The side brush of a cleaning robot has a soft, flexible body that would wear round on its drive shaft. It needs a hard socket inside.

What it must do:
- Slide by hand onto a hexagonal shaft, 5 mm across flats and 3.8 mm long, with little play.
- Pass 0.03 N·m to the soft body, with peaks of 0.1 N·m, without turning in it.
- Survive being moulded into the soft body.

Where it sits, measured from the hexagon's lower end: a felt washer lies 3.8 mm above, and the soft body needs all the space from 0.5 mm below to grip the shaft. Around the shaft a circle of 13 mm diameter is free.

One goes into each brush, 100,000 a year.

The simplest hub that cannot turn in its brush is a hexagon outside as well as inside. It measures 9 mm across flats, 10.4 mm over its corners, and so stays within the 13 mm circle. The wall is just under 2 mm.

The socket is 5.06 mm across flats: 0.06 mm of play lets it slide on by hand. It is 3.9 mm long, from 0.1 mm below the shaft's hexagon up to the felt. At 0.1 N·m each of the six flats carries about 17 N near its corner, a mean pressure of some 3 MPa, which ABS bears easily and a soft body would not.

It is injection moulded. The outside has 0.6 degrees of draft; the socket is straight, so that it bears along its whole length. The socket runs right through, which leaves the shaft's end free for the soft body to grip.

The model, in build123d:

```python
"""Brush hub. The hard socket that takes the drive's torque; the brush is moulded round it.

Heights count from the ground under the robot; the lower end of the shaft's hexagon is at z = 13.5.
"""

import math
from build123d import *

DRAFT = 0.6


def polar(radius, angle, centre=(0, 0)):
    return centre[0] + radius * math.cos(math.radians(angle)), centre[1] + radius * math.sin(math.radians(angle))


def facing_up(wire):
    face = Face(wire)
    return face if face.normal_at().Z > 0 else -face


def outline(*corners):
    """A polygon; a third number rounds that corner."""
    wire = Wire.make_polygon([c[:2] for c in corners])
    face = facing_up(wire)
    for x, y, *radius in corners:
        if radius and radius[0] > 0:
            face = face.fillet_2d(radius[0], [face.vertices().sort_by_distance((x, y, 0))[0]])
    return face


def hexagon(flats):
    return outline(*[polar(flats / math.sqrt(3), 60 * k) for k in range(6)])


def prism(sketch, z0, z1, draft=None, on=Plane.XY):
    """The sketch extruded from z0 to z1. It narrows on its way by the draft (widens, if negative); up to 3 mm it needs none."""
    draft = (DRAFT if abs(z1 - z0) > 3 else 0) if draft is None else draft
    solids = []
    for face in [f for s in (sketch if isinstance(sketch, list) else [sketch]) for f in s.faces()]:
        solid = Solid.extrude(face.moved(Pos(0, 0, z0)), (0, 0, z1 - z0))
        if draft:
            walls = [f for f in solid.faces() if abs(f.normal_at().Z) < 0.5]
            solid = solid.draft(walls, Plane((0, 0, z0), z_dir=(0, 0, z1 - z0)), draft)
        solids.append(solid.moved(on.location))
    return solids


def pocket(*args, **kwargs):
    add(prism(*args, **kwargs), mode=Mode.SUBTRACT)


NOSE_Z = 18.3
SIDE_HEX = 5
SIDE_HEX_END = 13.5


def hub_outside():
    return prism(hexagon(9), NOSE_Z - 1, SIDE_HEX_END - 0.1)[0]


with BuildPart() as hub:
    add(hub_outside())
    pocket(hexagon(SIDE_HEX + 0.06), NOSE_Z, SIDE_HEX_END - 0.2, 0)

result = hub.part
```
